This block leads mineral oil between a subplate and the sliding spool of a solenoid valve, at 315 bar in P, A and B and 210 bar in T. From the mounting face's centre, x along the spool, P lies at (0, -16.7), A and B at (±10.3, -1.6) and T at (±23.8, 9.5) mm, sealed by 12.42 x 1.78 mm O-rings; M6 bolts at (±27, ±23) clamp 30 mm. The 16 mm spool seals by fit, has lands 6.5 to 16.5 and 26 to 31 mm each side and moves 3 mm each way from closed centre; each end takes a 20 mm spring pad stopped at 31 mm, an M27 x 1.5 solenoid tube and 24 x 2 O-ring, and a 63 mm coil with 53 x 1.5 O-ring and a 3 mm pin 23 mm below the axis; a nameplate sits on top, held by 2 mm drive rivets at (-28, -8.7) and (28, 8.7); 10,000 a year.

Five oil chambers must lie along one bore, with both tank chambers joined. I sand cast the block in ductile iron, because one core forms the chambers and the bridge over them; a drilled block would need cross-holes and plugs.

- **Metering edges:** a cast edge is too rough to meter oil. Machined grooves 8 mm wide at A and B let the 10 mm lands overlap each edge by 1 mm, and a 3 mm shift then opens 2 mm.
- **Bore:** it is honed, since only the spool's fit seals.
- **Axis:** at 40 mm height, the 63 mm coils clear the subplate by 8.5 mm.
- **Bolts:** counterbores 42 mm deep leave the 30 mm to clamp.
- **Port seats:** 1.4 mm deep, they squeeze the 1.78 mm rings by 21%.
- **Spring rooms:** a 2.5 mm drilling joins each to tank, so trapped oil cannot block the spool.

I estimate at most 185 MPa in the galleries, against a yield of 320, still to be tested.

CAD program (CadQuery, mm):

```python
"""Body."""

from math import hypot, radians, sqrt, tan
import cadquery as cq

BODY_L, BODY_W, BODY_H, AXIS_Z = 92, 70, 72, 40
BOLT_X, BOLT_Y, BOLT_D, CBORE_D = 54, 46, 6.6, 11  # ISO 4401-05 (NG10)
CLAMP_H = 30  # under the heads of M6 x 40 bolts
ISO_PORTS = {"P": (27, 6.3), "A": (16.7, 21.4), "B": (37.3, 21.4), "TA": (3.2, 32.5), "TB": (50.8, 32.5)}  # ISO 4401-05
PORTS = {name: (BOLT_X / 2 - x, y - BOLT_Y / 2) for name, (x, y) in ISO_PORTS.items()}
PORT_D = 11.2
SEAT_D = 15.8
SEAT_H = 1.4
PORT_DEEP, P_DEEP, LEG_Z = 21, 28, 24
RECESS_L, RECESS_H, RECESS_Z, RECESS_DEEP, RECESS_SLOPE = 62, 17, 16, 3, 25
BORE_D, BORE_LEAD, SHOULDER_X = 16, 0.5, 31
CHAMBER_D, CHAMBER_W, CHAMBER_PITCH, LEG_W, CORE_R, BLEND_R = 26, 6, 11.5, 18, 2.8, 5
CHAMBERS = {name: (k - 2) * CHAMBER_PITCH for k, name in enumerate(["TB", "B", "P", "A", "TA"])}
METER_D, METER_W, TANK_EDGE, TANK_CUT = 20, 8, 19, 4.5  # machined grooves at A and B, and the machined edge of each tank chamber
BRIDGE_RISE, BRIDGE_H, BRIDGE_W, BRIDGE_R = 18, 8, 15, 4  # joins both tank chambers
DRAIN_D, DRAIN_R = 2.5, 11  # from each spring room to tank
NOSE_D, PITCH, TAP_DEEP, MOUTH_D, MOUTH_DEEP, MOUTH_LEAD = 27, 1.5, 12.5, 27.4, 2.8, 1  # M27 x 1.5
LEAD_IN = 30  # degrees to the axis, where the spool and each tube's O-ring are led in
PEG_R = 23
PEG_HOLE = 4
PEG_DEEP = 5
TRENCH_D, TRENCH_W, TRENCH_DEEP = 56, 2, 1.2  # the O-ring behind each coil is stretched into this groove
RIVETS = [(-28, -8.7), (28, 8.7)]
RIVET_D = 2
RIVET_DEEP = 4.5
POINT = tan(radians(20)) / 2  # length of a 140 degree drill's point, in diameters


def drilled(d, depth, at, along):
    """A blind hole that ends in the drill's point."""
    at, along = cq.Vector(*at), cq.Vector(*along)
    point = cq.Solid.makeCone(d / 2, 0, POINT * d, at + along * depth, along)
    return cq.Workplane(obj=cq.Solid.makeCylinder(d / 2, depth, at, along)).union(cq.Workplane(obj=point))


def chamber(name):
    """A cored ring round the bore, blended into a leg toward its port."""
    y = PORTS[name][1]
    foot_y, foot_z = (y, P_DEEP) if name == "P" else (y / 2, LEG_Z if name in "AB" else PORT_DEEP)
    leg = (0, foot_y, foot_z - AXIS_Z)
    length = hypot(foot_y, foot_z - AXIS_Z)
    r, w = CHAMBER_D / 2, LEG_W / 2
    blend_x = sqrt((r + BLEND_R) ** 2 - (w + BLEND_R) ** 2)
    ring_x, ring_y = (v * r / (r + BLEND_R) for v in (blend_x, w + BLEND_R))
    return (
        cq.Workplane(cq.Plane((CHAMBERS[name] - CHAMBER_W / 2, 0, AXIS_Z), leg, (1, 0, 0)))
        .moveTo(ring_x, ring_y)
        .threePointArc((-r, 0), (ring_x, -ring_y))
        .tangentArcPoint((blend_x, -w), relative=False)
        .lineTo(length, -w)
        .threePointArc((length + w, 0), (length, w))
        .lineTo(blend_x, w)
        .tangentArcPoint((ring_x, ring_y), relative=False)
        .close()
        .extrude(CHAMBER_W)
        .faces("|X").edges().fillet(CORE_R)
    )


def bridge():
    middle = cq.Workplane("XY", origin=(0, 0, AXIS_Z))
    inside = (
        middle.box(4 * CHAMBER_PITCH - CHAMBER_W, BRIDGE_W, 2 * BRIDGE_RISE)
        .edges("|Y").fillet(BRIDGE_R)
    )
    return (
        middle.box(4 * CHAMBER_PITCH + CHAMBER_W, BRIDGE_W, 2 * (BRIDGE_RISE + BRIDGE_H))
        .edges("|Y").fillet(BRIDGE_R + BRIDGE_H)
        .cut(inside)
        .faces("|Y").edges().fillet(CORE_R)
        .intersect(middle.box(BODY_L, BODY_W, BODY_H, centered=(True, True, False)))
    )


def galleries():
    return [*map(chamber, CHAMBERS), bridge()]


def recesses(stock=0):
    """The cast panel in each side, carried on through any machining stock."""
    grow = stock * tan(radians(RECESS_SLOPE))
    panel = cq.Sketch().rect(RECESS_H + 2 * grow, RECESS_L + 2 * grow).vertices().fillet(3 + grow)
    return (
        cq.Workplane("ZX", origin=(0, -BODY_W / 2 - stock, RECESS_Z))
        .placeSketch(panel)
        .extrude(RECESS_DEEP + stock, taper=RECESS_SLOPE)
        .faces(">Y").edges().fillet(1)
        .mirror("XZ", union=True)
    )


def end():
    """Everything machined from the +x end, as far as the middle of the bore."""
    x = BODY_L / 2
    bore, meter, tap, nose, mouth = (d / 2 for d in (BORE_D, METER_D, NOSE_D - PITCH, NOSE_D, MOUTH_D))
    lead = tan(radians(LEAD_IN))
    profile = [
        (0, 0),
        (0, bore),
        (CHAMBER_PITCH - METER_W / 2, bore),
        (CHAMBER_PITCH - METER_W / 2, meter),
        (CHAMBER_PITCH + METER_W / 2, meter),
        (CHAMBER_PITCH + METER_W / 2, bore),
        (TANK_EDGE, bore),
        (TANK_EDGE, meter),
        (TANK_EDGE + TANK_CUT, meter),
        (TANK_EDGE + TANK_CUT, bore),
        (SHOULDER_X - BORE_LEAD, bore),
        (SHOULDER_X, bore + BORE_LEAD * lead),
        (SHOULDER_X, tap),
        (x - TAP_DEEP, tap),
        (x - TAP_DEEP, nose),
        (x - MOUTH_DEEP, nose),
        (x - MOUTH_DEEP, mouth),
        (x - MOUTH_LEAD, mouth),
        (x, mouth + MOUTH_LEAD * lead),
        (x, 0),
    ]
    trench = (
        cq.Workplane("YZ", origin=(x, 0, AXIS_Z))
        .circle((TRENCH_D + TRENCH_W) / 2)
        .circle((TRENCH_D - TRENCH_W) / 2)
        .extrude(-TRENCH_DEEP)
    )
    return (
        cq.Workplane("XZ", origin=(0, 0, AXIS_Z))
        .polyline(profile).close()
        .revolve(360, (0, 0, 0), (1, 0, 0))
        .union(trench)
        .union(drilled(DRAIN_D, x - CHAMBERS["TA"], (x, 0, AXIS_Z + DRAIN_R), (-1, 0, 0)))
        .union(drilled(PEG_HOLE, PEG_DEEP, (x, 0, AXIS_Z - PEG_R), (-1, 0, 0)))
    )


body = cq.Workplane("XY").box(BODY_L, BODY_W, BODY_H, centered=(True, True, False))
for core in [*galleries(), recesses()]:
    body = body.cut(core)
body = (
    body.faces(">Z").workplane(origin=(0, 0, BODY_H))
    .rarray(BOLT_X, BOLT_Y, 2, 2)
    .cboreHole(BOLT_D, CBORE_D, BODY_H - CLAMP_H)
)
for name, (x, y) in PORTS.items():
    body = body.cut(drilled(PORT_D, P_DEEP if name == "P" else PORT_DEEP, (x, y, 0), (0, 0, 1)))
body = body.cut(cq.Workplane("XY").pushPoints(list(PORTS.values())).circle(SEAT_D / 2).extrude(SEAT_H))
for x, y in RIVETS:
    body = body.cut(drilled(RIVET_D, RIVET_DEEP, (x, y, BODY_H), (0, 0, -1)))

result = body.cut(end()).cut(end().mirror("YZ"))
```
